A pane in an air shower's door is held from the chamber side by removable strips. This one runs up each side of the pane. Heights are from the pane's centre, depths from the leaf's inner face.

- The opening in the leaf is 880 mm high, and this strip runs its full height. The strips along top and bottom fit between the two uprights.
- The steel tube beside the opening has a 2 mm wall with M3 threads at heights −340, 0 and 340 mm, 5 mm deep from the inner face.
- The rubber channel round the glass starts at a depth of 10 mm and stands 10 mm into the opening. Cover it.
- Stay flush with the leaf's inner face.
- A push on the glass from outside can reach 500 N. Take it all on one strip, spread along its length.
- A broken pane must be replaceable with hand tools.
- Wiped with alcohol. Quantity 1,600 a year.

Because the pane must come out, this strip is screwed on. Three M3 screws go sideways through it into the threaded tube.

The section is 10 × 10 mm, which fills the depth in front of the rubber and covers its height. It is solid bar, so the screws clamp through full metal and can't dent a thin wall. The length is 879 mm, which leaves 0.5 mm at each end for getting it in and out. Three 3.4 mm holes match the threads.

Under 500 N the strip carries 500 / 879 = 0.57 N/mm. Over 340 mm between screws that makes 0.57 × 340² / 8 = 8,200 N mm. Across a screw hole the bar has 160 mm³, so it sees 51 MPa. Shared equally, each screw takes 167 N in shear, or 33 MPa on its 5 mm² stress area.

Stainless 304 bar, sawn, drilled and polished, needs no coating that alcohol or a screwdriver could damage.

CAD program (FreeCAD, mm):

```python
"""Inner upright bead, lying along x: x is the height from the pane's centre, and the origin lies 5 mm deep from the leaf's inner face."""

import FreeCAD as App
import Part
from FreeCAD import Vector

CEILING = 2040
CLEAR = {3: 3.4, 4: 4.5, 5: 5.5, 6: 6.6, 8: 9, 10: 11}  # clearance holes
FRAME_W = 30
DOOR_GAP = 3
LEAF_LOW, LEAF_TOP = 57, CEILING - FRAME_W - DOOR_GAP
BOTTOM_RAIL = 50
LOCK_RAIL = 80
TOP_RAIL = 60
LIGHT_H = (LEAF_TOP - LEAF_LOW - BOTTOM_RAIL - LOCK_RAIL - TOP_RAIL) / 2
BEAD = 10
BEAD_R = 0.5
BEAD_SCREW_Z = (-340, 0, 340)
BEAD_THREAD = 3
BEAD_PLAY = 1


def holes(shape, places, d, reach):
    """Cuts round holes through whatever lies within reach of the XY plane."""
    return shape.cut([Part.makeCylinder(d / 2, 2 * reach, Vector(x, y, -reach)) for x, y in places])


length = LIGHT_H - BEAD_PLAY
screws = BEAD_SCREW_Z

bead = Part.makeBox(length, BEAD, BEAD, Vector(-length / 2, -BEAD / 2, -BEAD / 2))
bead = bead.makeFillet(BEAD_R, [e for e in bead.Edges if e.Length > length / 2])
bead = holes(bead, [(x, 0) for x in screws], CLEAR[BEAD_THREAD], BEAD)

result = bead
Part.show(result)
```
